- Presses a bicycle brake's wire into its anchor, so that it holds 800 N.
- Datum: the clamp screw's axis and the anchor's flat face.
- Wire: 1.6 mm, in a groove 1 mm deep that runs 3.9 mm above the axis. When pressed it stands about 0.3 mm proud.
- On the other side, a ledge 0.3 mm high runs from 4.1 to 5.3 mm below the axis. A step rises there, square to the face.
- Screw: M5 with a 10 mm washer, tightened to 5 N m, or about 5 kN.
- The plate must not turn as the screw is tightened. The anchor is 12.2 mm wide.
- Salt water sits in the joint.
- Number needed: 100,000 a year.

The plate works as a short beam: screw in the middle, wire on one side, heel on the other. The heel rests on the ledge about 4.5 mm from the screw, so 4.5 / (4.5 + 3.9), or 53.6%, of the 5 kN reaches the wire. Two faces with a friction of 0.15 then hold about 804 N, which is only just enough.

The heel's edge is straight and lies 5.1 mm from the axis, 0.2 mm short of the step. The plate can only turn that little before it touches. The other end is rounded to follow the anchor.

A soft plate would dish over the wire and lose grip, so it is C45, 2 mm thick, hardened to 42 HRC. Blanking and piercing from strip gives the outline and the 5.3 mm hole. The edges on the screw's side are rounded by 0.4 mm. Those on the wire's side, left sharp or with a burr, would nick the strands where the wire leaves the plate. They are rounded too, by 0.2 mm, by tumbling before the plate is hardened. This takes in the heel's edge, which leaves the heel 0.8 mm of the ledge to rest on. Last, the plate is nickel plated and baked.

The model, in OpenSCAD:

```openscad
// Clamp plate. The screw's axis is z, and the wire lies toward +y.
//
// z = 0 is the plate's underside, 0.3 mm off the anchor's flat face.

$fn = 96;

M5_CLEAR = 5.3;
SWIVEL_D = 12.2;
PLATE_T = 2;
PLATE_HEEL = 5.1;
PLATE_EDGE = 0.4;
WIRE_EDGE = 0.2;  // tumbled, to spare the wire's strands

HEEL_R = 2.5;
NOSE_R = SWIVEL_D / 2 - 0.2;
eps = 0.01;

// A round post, or a sector of one from +x, with its bottom and top edges rounded.
module post(r, angle = 360) {
    rotate_extrude(angle = angle)
        polygon(concat(
            [[0, 0]],
            [for (a = [-90 : 7.5 : 0])
                [r - WIRE_EDGE + WIRE_EDGE * cos(a),
                 WIRE_EDGE + WIRE_EDGE * sin(a)]],
            [for (a = [0 : 7.5 : 90])
                [r - PLATE_EDGE + PLATE_EDGE * cos(a),
                 PLATE_T - PLATE_EDGE + PLATE_EDGE * sin(a)]],
            [[0, PLATE_T]]
        ));
}

module plate() {
    difference() {
        hull()
            for (side = [-1, 1]) {
                translate([side * (SWIVEL_D / 2 - HEEL_R), HEEL_R - PLATE_HEEL, 0])
                    post(HEEL_R);
                translate([side * (SWIVEL_D / 2 - NOSE_R), SWIVEL_D / 2 - NOSE_R, 0])
                    post(NOSE_R, angle = 180);
            }
        translate([0, 0, -eps])
            cylinder(d = M5_CLEAR, h = PLATE_T + 2 * eps);
    }
}

plate();
```
